Sliding bar that locks the free edge of a switchgear cable door. One part serves three cubicles, 300 a year.

Datum: cubicle's front left corner on the floor; x right, y back, z up; door shut.
- Runs inside the door, between its skin (y -23.1) and its return lip (y -1.9, up to x 20). The lip has five notches for the hooks, from x 11.2 to its edge, 73.1 high, the lowest from z 104, pitch 240.
- Engages the side wall's lip, y 0 to 1.9, through five slots at x 10.2 to 15.4, 47.6 high, the lowest from z 129, pitch 240.
- Handle: fixed barrel Ø22 at x 57, z 876. Its ring nut, 27 across flats, reaches back from the skin to y -17.1. Its crank tab, 8 wide on radius 22, swings from 45° below to 45° above horizontal, to the right. The barrel is in place before the bar.
- While the cables are live, a door bolt must block the lift. Its tip, 32 wide, is at z 1129.2, y 13.7 to 18.5, centred at x 400, 300 or 262.5.
- Someone may force the handle with 11 N m.

The crank lifts the bar by 2 x 22 x sin 45° = 31 mm. Hooks that hang 16 mm down behind the wall's lip come free well within that.

I use 3.04 mm S235, laser-cut, bent and zinc-plated. The bar is an angle 1,019 mm long. Its leg carries the five hooks, with a sloped lead-in, and guides it between skin and lip with 0.3 mm of play. A slot 9 high takes the crank's tab. The barrel's opening is drawn out downward for the lift, and upward and aside for fitting: the bar goes in 24 mm low and 10 mm to the right.

At the top an arm reaches right to a folded ledge from x 252.5 to 402, which lies 0.7 mm under the bolt in all three positions. Forcing the handle lifts with 11 / 0.0156 = about 700 N. The arm's root sees roughly 95 MPa; the ledge, 30 mm off its plane, may yield: to be tested.

The angle below the arm carries the same load. With a web that ends at x 45, 700 N x 0.37 m = 260 N m on a section modulus of 760 mm³ would make about 340 MPa, and S235 yields at 235. So the web runs to x 93 over the whole length: 700 N x 0.35 m = 245 N m on 4,050 mm³ makes about 60 MPa. To the right of the crank's slot only 10 mm of it is left; there 700 N x 0.32 m = 224 N m on 2,050 mm³ makes about 110 MPa.

The part in CadQuery (millimetres):

```python
"""Long lock bar. An angle that slides on the lock's barrel, between the door's skin and its lip. Its ledge lies under the door bolt of cubicles A, B and C."""

import cadquery as cq
from math import cos, radians, sin


def polar(radius, angle, about=(0, 0)):
    return about[0] + radius * cos(radians(angle)), about[1] + radius * sin(radians(angle))


T = 1.9  # 2 mm sheet
MEDIUM = 3.04
BAYS = "ABCDE"
FUSED = "DE"
WIDTH = 550
LENGTH = WIDTH * len(BAYS)
BAY_X = {bay: k * WIDTH for k, bay in enumerate(BAYS)}
DOOR_DEPTH = 25
HANDLE_X = 57
HANDLE_Z = 876
KEEPER_TOP = 1196
METER_W, INCOMER_W = 250, 450
FEEDER_W = (LENGTH - METER_W - INCOMER_W) / 4
SEAMS = [0, METER_W, *(METER_W + INCOMER_W + k * FEEDER_W for k in range(5))]
PANEL_X = dict(zip(BAYS, SEAMS[1:]))
SOCKET = (80, 1388)  # the switch spindle on its fascia
CENTRES = 90
SLANT = 60
THROW = 120
SWITCH_AT = polar(CENTRES, SLANT + 180)
AXIS_X = SOCKET[0] - SWITCH_AT[0]
POLE_X = {bay: PANEL_X[bay] + AXIS_X - BAY_X[bay] for bay in BAYS}
LEVER_R = 40
BOLT_TRAVEL = 2 * LEVER_R * sin(radians(THROW / 2))
BOLT_X = 25
BOLT_TIP = KEEPER_TOP + 2.5 - BOLT_TRAVEL
CRANK_R = 22
BARREL_D = 22
YOKE_W = 9
LOCK_LIFT = 2 * CRANK_R * sin(radians(45))
LOCK_X, LOCK_Y, LOCK_W, LOCK_PLAY, LOCK_FOOT = 13, -16.8, 93, 0.3, 12  # the hooks' plane, the web's front face and its edge
LOCK_Z, LOCK_TOP, LOCK_ARM_H, LOCK_LEDGE, LOCK_ENTRY = 110, BOLT_TIP - 0.7, 50, 24, (10, 24)  # it goes in so far right of its place, and lower
LOCK_HOOK_ZS = range(130, 1091, 240)
NECK_H = 14
HOOK_GRIP = 15
LOCK_BARS = {"Long lock bar": "ABC", "Short lock bar": FUSED}


def door_hooks(x, thickness, heights, play, reach):
    """They pass through a side wall's lip and hang down behind it, with a lead-in."""
    tip = -1 - HOOK_GRIP
    outline = [(-8, 0), (T + play, 0), (T + play, -7), (T + 3, tip), (reach, tip), (reach, NECK_H), (-8, NECK_H)]
    hook = cq.Workplane("YZ", origin=(x, 0, 0)).polyline(outline).close().extrude(thickness).edges("|X").fillet(1)
    return [hook.translate((0, 0, z)) for z in heights]


bays = LOCK_BARS["Long lock bar"]

left, back, (aside, lower) = LOCK_X - MEDIUM / 2, LOCK_Y + MEDIUM, LOCK_ENTRY
near, far, ledge = POLE_X[bays[-1]] + BOLT_X - 10, POLE_X[bays[0]] + BOLT_X + 2, LOCK_TOP - MEDIUM / 2
skin, lip, clear = T - DOOR_DEPTH + LOCK_PLAY, -T - LOCK_PLAY, LOCK_Y + 2 * MEDIUM
foot = [(lip, 0), (clear, 0), (clear, 4), (skin, 4), (skin, 4 + LOCK_FOOT), (lip, 4 + LOCK_FOOT)]
leg = cq.Workplane("YZ", origin=(left, 0, 0))
rear = cq.Workplane("XZ", origin=(0, back, 0))

# the angle: its web behind the door's skin, its leg toward the lip; the web is wide enough for the barrel's opening and a forced handle
bar = (
    cq.Workplane("XY", origin=(0, 0, LOCK_Z))
    .moveTo(LOCK_W, LOCK_Y)
    .lineTo(left + 2 * MEDIUM, LOCK_Y)
    .tangentArcPoint((left, clear), relative=False)
    .lineTo(left, lip)
    .lineTo(left + MEDIUM, lip)
    .lineTo(left + MEDIUM, clear)
    .tangentArcPoint((left + 2 * MEDIUM, back), relative=False)
    .lineTo(LOCK_W, back)
    .close()
    .extrude(LOCK_TOP - LOCK_Z)
)

for hook in door_hooks(left, MEDIUM, LOCK_HOOK_ZS, 0.4, 12):
    bar = bar.union(hook)

for z, way in ((LOCK_Z, -1), (LOCK_TOP, 1)):
    bar = bar.union(leg.polyline([(y, z + way * v) for y, v in foot]).close().extrude(MEDIUM))

# the arm and the ledge under the bolts
arm = [(LOCK_W, LOCK_TOP - LOCK_ARM_H - 30), (far, LOCK_TOP - LOCK_ARM_H), (far, LOCK_TOP - 14), (LOCK_W, LOCK_TOP - 14)]
bar = bar.union(rear.polyline(arm).close().extrude(MEDIUM))
bar = bar.union(
    cq.Workplane("YZ", origin=(near, 0, 0))
    .moveTo(LOCK_Y, ledge - 20)
    .lineTo(LOCK_Y, LOCK_TOP - 2 * MEDIUM)
    .tangentArcPoint((clear, LOCK_TOP), relative=False)
    .lineTo(LOCK_LEDGE, LOCK_TOP)
    .lineTo(LOCK_LEDGE, LOCK_TOP - MEDIUM)
    .lineTo(clear, LOCK_TOP - MEDIUM)
    .tangentArcPoint((back, LOCK_TOP - 2 * MEDIUM), relative=False)
    .lineTo(back, ledge - 20)
    .close()
    .extrude(far - near)
)

# the barrel's way in and up, and the yoke's notch
slot_w = BARREL_D + 2 * LOCK_PLAY
rise = (
    rear.moveTo(HANDLE_X, HANDLE_Z + (lower - LOCK_LIFT) / 2)
    .slot2D(lower + LOCK_LIFT + slot_w, slot_w, 90)
    .extrude(MEDIUM)
)
entry = rear.moveTo(HANDLE_X - aside / 2, HANDLE_Z + lower).slot2D(aside + slot_w, slot_w).extrude(MEDIUM)
notch = (
    rear.moveTo(HANDLE_X + (CRANK_R + 4) / 2, HANDLE_Z - LOCK_LIFT / 2)
    .rect(CRANK_R + 4, YOKE_W)
    .extrude(MEDIUM)
    .edges("|Y")
    .fillet(1)
)
bar = bar.cut(rise).cut(entry).cut(notch)

result = bar
```
